The camera head of a patrol robot turns on a fixed round base. This part closes the base and guides the head's spindle. Heights count from its flat underside, positions from the pan axis.

- Base: a tube, 136 mm outside and 130 inside, with its rim at 11 mm.
- Spindle: 20 mm up to 24 mm, then 22 mm up to a 66 mm flange at 33 mm.
- Head: its skirt turns 13.5 mm up.
- Hung below: a drive on two M4 screws at (±8, 41), whose worm holds a wheel on the spindle, 20 mm out and 22.5 mm down; a board on M3 at (±51, -19) and (0, -55); a bracket on two M3, 37 and 46 mm out at 165 degrees.

Someone may push a camera with 44 N, 92 mm up and 113 out. Rain runs over the top and must not get in. One per robot, 100 a year.

Guiding the spindle takes two bearings as far apart as the height allows. I use 6804s, seated at 0 to 7 and 17 to 24 mm, the upper one in a 44 mm tower that rises to 32 mm, 1 mm under the spindle's flange. A push on a camera from the front or from behind also twists the spindle with 44 x 0.113 = 5 N m, which the worm holds with 5/0.02 = 250 N along its axis. Its teeth slope by 20 degrees, so they also press the wheel away with 250 x tan 20° = 91 N, which makes 266 N across the spindle. At the worst heading the upper bearing then takes (44 x 88.5 + 266 x 26)/17 = 636 N and the lower one (44 x 71.5 + 266 x 43)/17 = 858 N. A 6804 bears about 2300 N at rest, so both hold. Above the upper one, a 35 mm bore takes a lip seal on the 22 mm diameter.

The lid is turned from 6061-T6 from both ends, because the seats open opposite ways; the second chucking must be set true to the first.

A 129.8 mm plug enters the tube, and a 1.5 mm lip covers the rim. Three radial M3 screws hold it, 6.5 mm up. The O-ring groove lies below them, so water that creeps in along a screw stays outside the seal. All threads in the underside are blind for the same reason. On its way in, though, the O-ring stands 0.3 mm proud of the tube's bore and passes the three screw holes, where a sharp edge would cut it. I therefore ask the tube's designer to round the holes' inner edges by 0.5 mm, which is deeper than the ring can bulge into them, and the ring goes in greased.

The model, in build123d:

```python
"""Head lid. Closes the base. It carries the pan bearings above, and the pan drive, the board and the slip ring below, so all are wired in the open."""

from build123d import *

B6804 = (20, 32, 7, 23.8)
NECK_D = 136
NECK_WALL = 3
LID_PLUG, LID_LIP, LID_SCREW_Z, TOWER_D, TOWER_H, UPPER_SEAT = 11, 1.5, 6.5, 44, 32, 17  # above the lid's underside
RING_STAY_TURN = 165
RING_STAY_SCREWS = [(37, 0), (46, 0)]
HEAD_BOARD_SCREWS = [(-51, -19), (51, -19), (0, -55)]
BRACKET_SCREWS = [(-8, 41), (8, 41)]
X = Vector(1, 0, 0)
Y = Vector(0, 1, 0)
ON_BASE = (Align.CENTER, Align.CENTER, Align.MIN)


def at(origin, z, x=None):
    """The place at origin whose z axis points along z."""
    return Location(Plane(origin, x_dir=x, z_dir=z))


def outline(points, plane=Plane.XY):
    """A sketch through corners (x, y) or (x, y, radius)."""
    with BuildSketch(plane) as sketch:
        Polygon(*[p[:2] for p in points], align=None)
        for x, y, r in (p for p in points if len(p) == 3):
            fillet(sketch.vertices().sort_by_distance((x, y, 0))[0], r)
    return sketch.sketch


def turn(profile, mode=Mode.ADD):
    """Revolves corners (radius, z) about z."""
    revolve(outline(profile, Plane.XZ), Axis.Z, mode=mode)


def boss(d, z0, z1, spots=((0, 0),), on=Location(), mode=Mode.ADD):
    """Round bosses from z0 to z1 of the place on."""
    with Locations(*[on * Pos(x, y, z0) for x, y in spots]):
        Cylinder(d / 2, z1 - z0, align=ON_BASE, mode=mode)


def holes(d, z0, z1, spots=((0, 0),), on=Location()):
    boss(d, z0, z1, spots, on, Mode.SUBTRACT)


def outer_groove(d, z0, z1):
    turn([(d / 2, z0), (d, z0), (d, z1), (d / 2, z1)], Mode.SUBTRACT)


RING_STAY = Rot(0, 0, RING_STAY_TURN)
LID_TAPS = HEAD_BOARD_SCREWS + [tuple((RING_STAY * Pos(x, y)).position)[:2] for x, y in RING_STAY_SCREWS]
LID_R = NECK_D / 2 - NECK_WALL - 0.1
PAN_SEAT_R = B6804[1] / 2
PAN_SEAL_R = 17.5
LID_SCREWS = [Rot(0, 0, a) * at((NECK_D / 2, 0, 0), X, Y) for a in (-45, 75, 195)]
LID_OUTSIDE = [(LID_R - 0.5, 0), (LID_R, 0.5), (LID_R, LID_PLUG), (NECK_D / 2, LID_PLUG), (NECK_D / 2, LID_PLUG + LID_LIP), (TOWER_D / 2 + 2, LID_PLUG + LID_LIP),
               (TOWER_D / 2, LID_PLUG + LID_LIP + 2), (TOWER_D / 2, TOWER_H - 0.5), (TOWER_D / 2 - 0.5, TOWER_H)]
LID_BORE = [(PAN_SEAL_R + 0.4, TOWER_H), (PAN_SEAL_R, TOWER_H - 0.6), (PAN_SEAL_R, UPPER_SEAT + B6804[2]), (PAN_SEAT_R, UPPER_SEAT + B6804[2]), (PAN_SEAT_R, UPPER_SEAT), (14, UPPER_SEAT),
            (14, B6804[2]), (PAN_SEAT_R, B6804[2]), (PAN_SEAT_R, 0.3), (PAN_SEAT_R + 0.3, 0)]
LID_GROOVE = (2 * LID_R - 2.2, 1.5, 3.6)  # for an O-ring of 1.5, inside of the lid's screws

with BuildPart() as lid:
    turn(LID_OUTSIDE + LID_BORE)
    outer_groove(*LID_GROOVE)
    holes(4, 0, 8.5, BRACKET_SCREWS)
    holes(3.3, 0, LID_PLUG - 1, BRACKET_SCREWS)
    holes(3, 0, 7.5, LID_TAPS)
    holes(2.5, 0, 9.5, LID_TAPS)
    for screw in LID_SCREWS:
        holes(3, -11, 0, [(0, LID_SCREW_Z)], screw)
        holes(2.5, -13, 0, [(0, LID_SCREW_Z)], screw)

result = lid.part
```
